A robot's elbow housing has a hatch in its humped top, through which fitters lay the harness. It needs a cover. Datum: the middle of the flat ledge around the hatch; u runs along the arm, v across.

- Ledge 126 long in u, open at both sides; the opening in it is 112 × 60.
- Two M3 threads, 7.5 deep, at u = 10, v = ±36.
- The housing's skin, which the cover should continue, is a cylinder of radius 150 about an axis across the arm, 133 below the ledge. That radius holds at v = 0; the casting's draft of 1.1° takes it down to each side, by 0.6 at v = ±30. The housing is 96 wide with edges rounded at 18.
- Nothing may stand above that skin.
- No load but hands; IP40, dry.
- 1,000 covers a year.

The shape is a curved lens that has to match its surroundings, which a mould gives at no extra cost per piece. ABS is enough, as the cover carries nothing.

It is 125 mm long, which leaves 0.5 mm at each end of the ledge, and 17 mm high at the crown. The wall is 2.5 mm. In the middle of each end the skin comes down to about 3.4 mm over the ledge. There the cover is left solid for some 5.5 mm, so no thin edge forms and the ends bear flat. Only at the four corners, where the rounded edges run down to the ledge, does the cover taper to a sharp edge, of about 39°. It thickens by 0.8 mm for each millimetre inward, so the mould still fills there.

The two screws sit in wells with their seats 10 mm over the ledge. An M3 × 16 then has 6 mm of thread, and its head lies about 3 mm under the skin. Bosses carry the clamping force straight down to the ledge. The end faces lean in slightly as they rise, so the cover leaves the mould and drops into its place.

The model, in FreeCAD:

```python
"""Elbow top cover."""

import math
import FreeCAD as App
import Part
from FreeCAD import Vector

CLEAR = {2.5: 2.7, 3: 3.4, 4: 4.5, 5: 5.5, 6: 6.6, 8: 9, 10: 12}
BUTTON_HEAD = {3: (5.7, 1.65, 2), 4: (7.6, 2.2, 2.5), 5: (9.5, 2.75, 3)}  # diameter, height, key
SEAM = 0.5
COVER_WALL = 2.5
BEAM_HALF, BEAM_EDGE, HUMP_R = 48, 18, 150
BEAM_DRAFT = 1.1
HATCH_ANGLE = 24
HATCH_H = 17
HATCH_HALF = 63
HATCH_SEAT = 10
HATCH_SCREWS = [(10, -36), (10, 36)]


def beam_skin(wall=0):
    """The beam round the hatch: its hump, and the start of its flat top toward +X."""
    half, edge, top = BEAM_HALF - wall, BEAM_EDGE - wall, HATCH_H - wall
    draft = math.radians(BEAM_DRAFT)
    y = half - edge
    z = top - y * math.tan(draft) - edge / math.cos(draft)
    angles = [0, (math.pi / 2 - draft) / 2, math.pi / 2 - draft]
    right = [Vector(0, y + edge * math.cos(t), z + edge * math.sin(t)) for t in angles]
    left = [Vector(0, -p.y, p.z) for p in reversed(right)]
    ridge = Vector(0, 0, top)
    low_left, low_right = Vector(0, -half, -40), Vector(0, half, -40)
    section = Part.Face(Part.Wire([
        Part.Arc(*right).toShape(),
        Part.LineSegment(right[-1], ridge).toShape(),
        Part.LineSegment(ridge, left[0]).toShape(),
        Part.Arc(*left).toShape(),
        Part.LineSegment(left[-1], low_left).toShape(),
        Part.LineSegment(low_left, low_right).toShape(),
        Part.LineSegment(low_right, right[0]).toShape(),
    ]))

    # The hump ends and the flat top begins at HATCH_ANGLE from the hatch's normal
    centre = Vector(0, 0, HATCH_H - HUMP_R)
    section = section.rotated(centre, Vector(0, 1, 0), HATCH_ANGLE)
    hump = section.revolve(centre, Vector(0, -1, 0), 60)
    lean = math.radians(HATCH_ANGLE)
    flat = section.extrude(Vector(20 * math.cos(lean), 0, -20 * math.sin(lean)))
    return hump.fuse(flat)


def lens(wall, half, low):
    """The beam's skin between two drafted ends, from the height low up."""
    ends = Part.Face(Part.makePolygon([
        Vector(-half, -70, low),
        Vector(half, -70, low),
        Vector(half - 1.5, -70, 30),
        Vector(-half + 1.5, -70, 30),
        Vector(-half, -70, low),
    ])).extrude(Vector(0, 140, 0))
    return beam_skin(wall).common(ends)


def cover(outer, room, screws, m, seat):
    """A hollow cover that lies on the XY plane; its screws bear at seat over the rim."""
    well, hole = BUTTON_HEAD[m][0] / 2 + 0.5, CLEAR[m] / 2
    wells, bosses, holes = [], [], []
    for x, y in screws:
        wells.append(Part.makeCone(well, well + 0.6, 30, Vector(x, y, seat)))
        bosses.append(Part.makeCone(well + 1.5 - seat / 20, well + 1.7, seat + 2, Vector(x, y, -2)))
        bosses.append(Part.makeCone(well + 1.7, well + 2.4, 30, Vector(x, y, seat)))
        holes.append(Part.makeCone(hole + (seat + 1) / 80, hole, seat + 1, Vector(x, y, -1)))
    return outer.cut(wells).cut(room.cut(bosses)).cut(holes)


def elbow_top_cover():
    outer = lens(0, HATCH_HALF - SEAM, 0)
    room = lens(COVER_WALL, HATCH_HALF - 6, -1)
    return cover(outer, room, HATCH_SCREWS, 3, HATCH_SEAT)


result = elbow_top_cover()
Part.show(result)
```
